This plate closes the fan of a cleaning robot and holds the fan's motor. Datum: the fan's axis, z up from the floor, in mm.

- It lies on a spiral wall, 1.3 thick at its top at z 36. There the wall's inside follows radius 30.15 about (-1.5, 0), then 34.65 about (3, 0), then 40.15 about (3, -5.5), and runs straight back at x 43.15 to the chassis wall. The outlet's other wall is straight too, its top from x 14.55 to 15.85. The chassis wall's inside has radius 115.3 about (0, 79) here.
- Motor on top: 24.4 across, 6.4 pilot 1.5 high, two M2 threads at y ±8, 9,800 rpm under load.
- Impeller below: 53 across, top of its disc at z 33.8, hub up to z 35.4. It passes the spiral's nearest point with only 2 to spare, so the motor must stay centred.
- Clamping screws, 2.6 thread: (-28.9, -19.2), (-29.9, 19) and (44.1, 9.5).
- Pressure: 400 Pa. Dusty air, indoors.
- 200,000 a year.

With 400 Pa the pressure is negligible. What matters is that the motor stands true over the spiral, because the impeller has only 2 mm to spare at its nearest point.

A lip on the underside, 1.2 mm deep, follows the inside of the spiral wall with 0.2 mm of play and centres the plate before it is clamped. It also covers the joint against leaks. The motor is centred by its pilot in a 6.5 mm hole. At 1.6 mm the plate is just thicker than the pilot is high, so the pilot does not reach down towards the impeller's hub.

The outline runs 0.65 mm past the top of the wall, with round pads at the three screws. ABS is stiff enough here. The part is injection moulded, since lip, pilot hole and screw holes then come from one tool and keep their positions.

The part in CadQuery (millimetres):

```python
"""Fan cover."""

import math

import cadquery as cq

SIDES = (-1, 1)  # left, right
THIN = 1.6
CLEAR = 2.9
MOTOR_PILOT = 6.4
MOTOR_HOLES = 16
FAN_Y = -79
FAN_COVER_Z = 36
SCROLL = [((-1.5, 0), 30, 0, -180), ((3, 0), 34.5, 180, -90), ((3, -5.5), 40, 90, -90)]  # from the tongue on: centre, inside radius, start, arc
OUTLET_X = SCROLL[2][0][0] + SCROLL[2][1]
OUTLET_BACK_X = 16
APRON_R = 114.5
FAN_SCREWS = [(-28.9, -19.2), (-29.9, 19), (44.1, 9.5)]


def scroll_line(more):
    """The scroll from its tongue to the end of its outlet, further out by more: start, middle and end of each arc, then the outlet's end."""

    def at(centre, r, angle):
        a = math.radians(angle)
        return (centre[0] + (r + more) * math.cos(a), centre[1] + (r + more) * math.sin(a))

    centre, r, start, _ = SCROLL[0]
    points = [at(centre, r, start)]
    for centre, r, start, arc in SCROLL:
        points += [at(centre, r, start + arc / 2), at(centre, r, start + arc)]
    return points + [(OUTLET_X + more, -40)]


def scroll_wall(inside, outside, height):
    i, o = scroll_line(inside), scroll_line(outside)
    wall = (
        cq.Workplane("XY", origin=(0, 0, FAN_COVER_Z))
        .moveTo(*i[0])
        .threePointArc(i[1], i[2])
        .threePointArc(i[3], i[4])
        .threePointArc(i[5], i[6])
        .lineTo(*i[7])
        .lineTo(*o[7])
        .lineTo(*o[6])
        .threePointArc(o[5], o[4])
        .threePointArc(o[3], o[2])
        .threePointArc(o[1], o[0])
        .close()
        .extrude(height)
    )
    apron = cq.Workplane("XY", origin=(0, -FAN_Y, FAN_COVER_Z)).circle(APRON_R - 0.3).extrude(height)
    return wall.intersect(apron)


def fan_plate():
    """Covers the scroll, and its outlet as far as the chassis' wall."""
    rim = THIN + 0.5
    p = scroll_line(rim)
    plane = cq.Workplane("XY", origin=(0, 0, FAN_COVER_Z))
    scroll = (
        plane.moveTo(*p[0])
        .threePointArc(p[1], p[2])
        .threePointArc(p[3], p[4])
        .threePointArc(p[5], p[6])
        .lineTo(*p[7])
        .close()
        .extrude(THIN)
    )
    outlet = (
        plane.polyline([(OUTLET_BACK_X - rim, -40), p[7], p[0], (OUTLET_BACK_X - rim, 0)])
        .close()
        .extrude(THIN)
    )
    apron = cq.Workplane("XY", origin=(0, -FAN_Y, FAN_COVER_Z)).circle(APRON_R).extrude(THIN)
    lugs = plane.pushPoints(FAN_SCREWS).circle(3.5).extrude(THIN)
    return scroll.union(outlet).intersect(apron).union(lugs)


screw_holes = (
    cq.Workplane("XY", origin=(0, 0, FAN_COVER_Z))
    .pushPoints(FAN_SCREWS)
    .circle(CLEAR / 2)
    .extrude(THIN)
)

# Pilot hole and two M2 clearance holes for the face of a 300-size motor.
motor_seat = (
    cq.Workplane("XY", origin=(0, 0, FAN_COVER_Z))
    .circle((MOTOR_PILOT + 0.1) / 2)
    .pushPoints([(0, side * MOTOR_HOLES / 2) for side in SIDES])
    .circle(2.3 / 2)
    .extrude(THIN)
)

cover = (
    fan_plate()
    .cut(screw_holes)
    .union(scroll_wall(-1.2, -0.05, -1.2))  # lip that centres it in the scroll
    .cut(motor_seat)
)

result = cover
```
